A conveyor's bed rests on four legs, and this part joins one leg to the bed's side channel so that the leg can stay plumb when the bed is set to slope by up to 15°. The channel's flat underside has two 9 mm holes 110 mm apart along the bed; the leg is 50 mm wide, its outer face lies 16 mm outside that line of holes, its top is 17 mm below the channel, and on its centre line it has two 9 mm holes, 47 and 92 mm below the channel. Each leg carries up to 600 N, and 800 are needed a year for dry indoor use.

An angle bent from 3 mm steel sheet fits both faces: a 36 mm flange under the channel and a web 115 mm deep outside the leg. The lower hole is the pivot. Round it, at 45 mm radius, runs a curved slot 9 mm wide for the upper bolt. It allows 22° either way, more than the 15° asked. The leg's top corners swing at 79 mm from the pivot and the flange's underside is 89 mm away, so nothing touches.

The leg stands outside the bolts, so the bend carries 600 N × 17.5 mm = 10.5 N·m. Over the full 150 mm of length that is 47 MPa, and about 66 beside the slot, against a yield of 235. The web needs that length only at the top, so it tapers to 70 mm at the bottom. Laser cutting makes slot, holes and taper in one go, before a single bend.

CAD program (CadQuery, mm):

```python
"""Stand head."""

import math
import cadquery as cq

CLEARANCE = {2: 2.4, 3: 3.4, 4: 4.5, 5: 5.5, 6: 6.6, 8: 9, 10: 11, 12: 13.5}
WEB_Y = 190
CHANNEL, CHANNEL_Z = (120, 32, 3), 632  # height, flange, sheet; height of its middle
CHANNEL_BOTTOM = CHANNEL_Z - CHANNEL[0] / 2
FLANGE_Y = WEB_Y + 19
LEG_Y = WEB_Y + CHANNEL[1] + 3  # outside of a leg's web
HEAD_PLATE, HEAD_BOLTS, HEAD_PIVOTS = (150, 70, 115, 3), (-55, 55), (525, 480)  # top, bottom, height, sheet


def bent_section(width, leg, sheet):
    """A bent section across X: its back lies on z = 0, and its leg rises at y = 0."""
    return (
        cq.Workplane("YZ")
        .moveTo(0, leg)
        .lineTo(0, 2 * sheet)
        .tangentArcPoint((-2 * sheet, -2 * sheet))
        .lineTo(-width, 0)
        .lineTo(-width, sheet)
        .lineTo(-2 * sheet, sheet)
        .tangentArcPoint((sheet, sheet))
        .lineTo(-sheet, leg)
        .close()
    )


def arc_slot(plane, radius, start, end, width):
    """A slot of the given width along an arc about the plane's origin."""
    def polar(r, angle):
        return r * math.cos(math.radians(angle)), r * math.sin(math.radians(angle))

    inner, outer, middle = radius - width / 2, radius + width / 2, (start + end) / 2
    return (
        plane.moveTo(*polar(outer, start))
        .threePointArc(polar(outer, middle), polar(outer, end))
        .tangentArcPoint(polar(inner, end), relative=False)
        .threePointArc(polar(inner, middle), polar(inner, start))
        .tangentArcPoint(polar(outer, start), relative=False)
        .close()
    )


def make_stand_head():
    """Its top flange lies in y = 0; the curved slot lets a leg stand plumb under a sloping bed."""
    top, bottom, high, sheet = HEAD_PLATE
    slot, pivot = (z - CHANNEL_BOTTOM for z in HEAD_PIVOTS)
    corner = (
        cq.Workplane("XY")
        .polyline([(top / 2, -45), (bottom / 2, -high), (top / 2, -high)])
        .close()
        .extrude(sheet)
    )
    at_pivot = cq.Workplane("XY", origin=(0, pivot, 0))
    pivot_hole = at_pivot.circle(CLEARANCE[8] / 2).extrude(sheet)
    curved_slot = arc_slot(at_pivot, slot - pivot, 68, 112, CLEARANCE[8]).extrude(sheet)
    bolt_holes = (
        cq.Workplane("XZ")
        .pushPoints([(x, LEG_Y + sheet - FLANGE_Y) for x in HEAD_BOLTS])
        .circle(CLEARANCE[8] / 2)
        .extrude(sheet + 0.5)
    )
    return (
        bent_section(high, 36, sheet)
        .extrude(top / 2, both=True)
        .cut(corner)
        .cut(corner.mirror("YZ"))
        .cut(pivot_hole)
        .cut(curved_slot)
        .cut(bolt_holes)
    )


result = make_stand_head()
```
